A six-wheel vehicle's welded frame has a top rail along each side, which carries the dampers, the deck posts and the side skin. Sizes are in mm, from the rail's centre line and the middle axle.

- It runs between two end bulkheads, 2,212 apart.
- Plates support it from below, 30 under the line, in pairs with 150 clear between them, centred on the axles at -815, 0 and 815.
- A 60 x 60 post stands on it at each axle, 30 above the line.
- Between each pair of plates a damper pushes with up to 18 kN, up and inward at 30 degrees, through a point 32 inboard and 63 below.
- The skin lies on its outer face, held by M6 screws 17 below the line at -1060, -870, -580, -325, -70, 210, 495 and 755.
- The skin's screws can be reached only from outside.
- The other side uses the same layout turned half round. Need: 100 a year.

The posts above and the plates below ask for a 60 mm square section, so I use stock square tube in S235, sawn to 2,212 mm. Nothing in the load calls for a better steel. The damper's thrust on the 150 mm span, taken as a simple beam, bends the rail to about 43 MPa at a corner, and its offset adds about 15 MPa of shear.

The screws decide the wall. A plain nut can't be held inside a closed tube, so the skin's M6 screws go into threads in the wall itself. A 6 mm wall gives a thread as long as the screw is thick. The eight holes go through the outer wall only, and at 17 mm below the centre line they stay on the flat, clear of the 8 mm corner radius as drawn. Cold-formed stock with this wall comes with a radius of 9.6 to 14.4 mm, so a hole's lower edge may run up to 4.4 mm into the curve. The face falls away by no more than 0.7 mm there and the wall is no thinner, so the thread still holds.

They are tapped after the frame is welded, so that welding can't pull them out of line with the skin. Since the other side is the same layout turned round, one rail serves both.

The part in CadQuery (millimetres):

```python
"""Waist rail. The sizes below count from the floor and the vehicle's middle; the rail itself is drawn about its centre line and the middle axle, with z along it, x toward the skin and y down."""

import cadquery as cq

SKIN_T = 2
HULL_X = 378
SKIN_SCREW_Z, SKIN_SCREW_Y = 758, (-1060, -870, -580, -325, -70, 210, 495, 755)
TUBE = 60
SLIM = (6, 8)
WAIST_RAIL_Z = 775
WAIST_X = HULL_X - SKIN_T - TUBE / 2
FRAME_Y = 1106


def rounded_bar(w, h, r, length):
    return cq.Workplane("XY").box(w, h, length).edges("|Z").fillet(r)


t, r = SLIM
length = 2 * FRAME_Y
holes = [(WAIST_RAIL_Z - SKIN_SCREW_Z, y) for y in SKIN_SCREW_Y]

tube = rounded_bar(TUBE, TUBE, r, length).cut(
    rounded_bar(TUBE - 2 * t, TUBE - 2 * t, r - t, length)
)
screw_holes = (
    cq.Workplane("YZ", origin=(HULL_X - WAIST_X, 0, 0))
    .pushPoints(holes)
    .circle(6 / 2)
    .extrude(-20)
)

result = tube.cut(screw_holes)
```
